A robot's wheel suspension swings on short pins, each held at one end only. The same pin must serve two places.

- Fixed end: a 16 mm bore in aluminium, 12 mm thick in one place and 14 mm in the other. The back is open for a washer and an M8 screw.
- Moving end: a hub with two flanged bronze bushes of 16 mm bore, 34.0 mm long over their flanges. It starts 3 mm from the fixed part's face and swings 14° each way.
- A 26 mm washer and an M8 screw keep the hub on. It must still turn freely when the screw is tight.
- Worst load: a bending moment of 100 N m at the fixed part's face.
- Road spray and grit, no regular greasing.
- 480 a year.

The bending moment and the grit decide the material: stainless 420, turned, hardened and then ground, so that journal and seat are in line and the surface resists wear.

A 30 mm collar, 3 mm thick, sets the hub's distance and spreads the moment over the aluminium face. Behind it, a 16.04 mm seat is pressed into the bore. The seat is 11.5 mm long, so it ends 0.5 mm short in the thinner part. The screw behind can therefore draw the collar tight in both places.

The journal is 15.96 mm in diameter and 34.2 mm long. That is 0.2 mm more than the bushes, so the outer washer clamps on the pin and not on the hub.

Both ends are tapped M8, 16 mm deep. In a plain journal the thread would leave a section of about 374 mm³ beside the collar: 100,000 / 374 = 267 MPa, moderate for hardened steel.

But a plain journal and seat would meet the collar in sharp corners. A grinding wheel can't reach into them: what it leaves there would hold the collar off the aluminium, and a sharp corner invites a crack where the pin bends most. So seat and journal each have a relief groove beside the collar, 2 mm wide and 0.4 mm deep, with a 0.4 mm radius at the collar and a slope at the other end. The journal's groove leaves a section of about 316 mm³: 100,000 / 316 = 316 MPa, still moderate. It lies under a bush's flange; the other groove leaves the seat 9 mm to grip the bore.

The part in build123d (millimetres):

```python
"""Pivot pin."""

from functools import cache
from build123d import *

CARRIER_T = 30
SLIP = 0.04
GRIP = 0.02
PIN_D = 16
PIN_COLLAR = 3
BUSH_FLANGE = 2
END_PLAY = 0.2
PIN_THREAD = 16
BRACKET_T = 12
RELIEF_W = 2  # grinding reliefs beside the collar
RELIEF = 0.4  # their depth, and their radius at the collar
PITCH = {2: 0.4, 3: 0.5, 4: 0.7, 5: 0.8, 6: 1, 8: 1.25, 12: 1.75}


def outline(*corners, on=Plane.XY):
    """A closed sketch through corners (u, v). A third number rounds that corner; a negative one chamfers it."""
    with BuildSketch(on) as sketch:
        Polygon(*[corner[:2] for corner in corners], align=None)
        for u, v, *size in corners:
            if size:
                corner = sketch.vertices().sort_by_distance((u, v, 0))[0]
                fillet(corner, size[0]) if size[0] > 0 else chamfer(corner, -size[0])
    return sketch.sketch


def half(*corners):
    """Half the section of a round piece, as (radius, z), to be revolved about z."""
    return outline(*corners, on=Plane.XZ)


def facing(point, way):
    """The place at a point whose z axis looks the given way."""
    return Plane(origin=point, z_dir=way).location


def on_face(z, points, way=1):
    return [facing((x, y, z), (0, 0, way)) for x, y in points]


@cache
def hole_shape(*section):
    with BuildPart() as shape:
        revolve(half(*section), Axis.Z)
    return shape.part


def blind_threads(places, size, depth):
    """Tapped to depth; the tap drill goes three pitches further, and ends in its point."""
    core, drilled = (size - PITCH[size]) / 2, depth + 3 * PITCH[size]
    with Locations(*places):
        add(hole_shape((0, 0), (size / 2, 0), (size / 2, -depth), (core, -depth), (core, -drilled), (0, -drilled - 0.6 * core)), mode=Mode.SUBTRACT)


JOURNAL = CARRIER_T + 2 * BUSH_FLANGE + END_PLAY
PIN_SEAT, PIN_JOURNAL, PIN_ROOT = PIN_D + 2 * GRIP, PIN_D - SLIP, 0.5 - BRACKET_T


@cache
def make_pivot_pin():
    """Hardened and ground; pressed into bracket or arm, and drawn onto its collar by a screw from behind."""
    seat, journal, root, end = PIN_SEAT / 2, PIN_JOURNAL / 2, PIN_ROOT, PIN_COLLAR + JOURNAL
    with BuildPart() as pin:
        revolve(half((0, root), (seat, root, -0.5), (seat, -RELIEF_W), (seat - RELIEF, -RELIEF_W / 2), (seat - RELIEF, 0, RELIEF), (15, 0, -0.3), (15, PIN_COLLAR, -0.3),
                     (journal - RELIEF, PIN_COLLAR, RELIEF), (journal - RELIEF, PIN_COLLAR + RELIEF_W / 2), (journal, PIN_COLLAR + RELIEF_W), (journal, end, -0.5), (0, end)), Axis.Z)
        blind_threads(on_face(end, [(0, 0)]) + on_face(root, [(0, 0)], -1), 8, PIN_THREAD)
    return pin.part


result = make_pivot_pin()
```
